Sheets of this shape, stacked 76.3 mm high, form the twelve teeth of a servo motor's stator.

- The rotor inside is 50.6 mm in diameter and must never touch.
- Finished coils on bobbins are pushed on each tooth from outside. Their passage is 7.1 mm wide, and the inner cheek stops at 27 mm from the axis.
- A yoke ring then goes over the teeth warm. It has a groove for each, 7.04 mm wide, from 39 to 40 mm radius, and must touch the tooth ends for the magnetic path.
- The twelve teeth must stay in place as one piece while coils are fitted.
- The field alternates at 333 Hz at full speed.
- Peak torque is 19.8 Nm on the whole stack.
- About 1,272,000 sheets a year.

With coils arriving from outside, the teeth must be parallel and joined at their inner ends. Each is 7 mm wide, and bridges 0.5 mm thick and 3 mm long tie the tips into a star. The bridges let some magnet flux leak past the coils; that is the price of a star in one piece.

The bore is 51.6 mm, leaving 0.5 mm round the rotor. The tips widen inside the 27 mm radius, which gives the bobbin its stop. The teeth end at 40.01 mm, 0.01 mm more than the yoke's grooves, so the iron meets without a gap. Cold, the yoke would jam; 100 K warmer than the teeth, its grooves lie 0.048 mm further out and clear them by 0.038 mm.

I choose 0.35 mm M270-35A. At 333 Hz, eddy loss grows with thickness squared, and 0.5 mm sheet would double it. A progressive die suits more than a million sheets a year, with 0.2 mm radii at the corners. Peak torque puts only 19.8 / 0.0258 / 12 = 64 N on a whole tooth on average, and about 128 N at the moment when the four teeth of its phase carry two thirds of the torque.

The model, in CadQuery:

```python
"""Lamination."""

from math import cos, radians, sin
import cadquery as cq

STATOR_BORE = 51.6
TEETH = 12
SHEET = 0.35
TOOTH_W, SLOT_FROM, SLOT_TO, BRIDGE, BRIDGE_W, PUNCH_R = 7, 27, 39, 0.5, 3, 0.2  # thin bridges join the tooth tips and close the slots
TONGUE = 1
TONGUE_FIT = 0.01
PITCH = 360 / TEETH
TOOTH_ANGLES = [PITCH * k for k in range(TEETH)]


def polar(r, angle):
    return r * cos(radians(angle)), r * sin(radians(angle))


def turned(points, angle):
    c, s = polar(1, angle)
    return [(x * c - y * s, x * s + y * c) for x, y in points]


def round_the_stator(half):
    """The corners of all teeth, from those on one side of a tooth."""
    tooth = [(x, -y) for x, y in half[::-1]] + half
    return [corner for angle in TOOTH_ANGLES for corner in turned(tooth, angle)]


def star_outline():
    c, s = polar(1, PITCH / 2)
    bridge = turned([((SLOT_FROM - BRIDGE_W / 2 * s) / c, -BRIDGE_W / 2), (STATOR_BORE / 2 + BRIDGE, -BRIDGE_W / 2)], PITCH / 2)
    return round_the_stator([(SLOT_TO + TONGUE + TONGUE_FIT, TOOTH_W / 2), (SLOT_FROM, TOOTH_W / 2), *bridge])


lamination = (
    cq.Workplane("XY")
    .polyline(star_outline())
    .close()
    .extrude(SHEET)
    .edges("|Z")
    .fillet(PUNCH_R)
    .cut(cq.Workplane("XY").circle(STATOR_BORE / 2).extrude(SHEET))
)

result = lamination
```
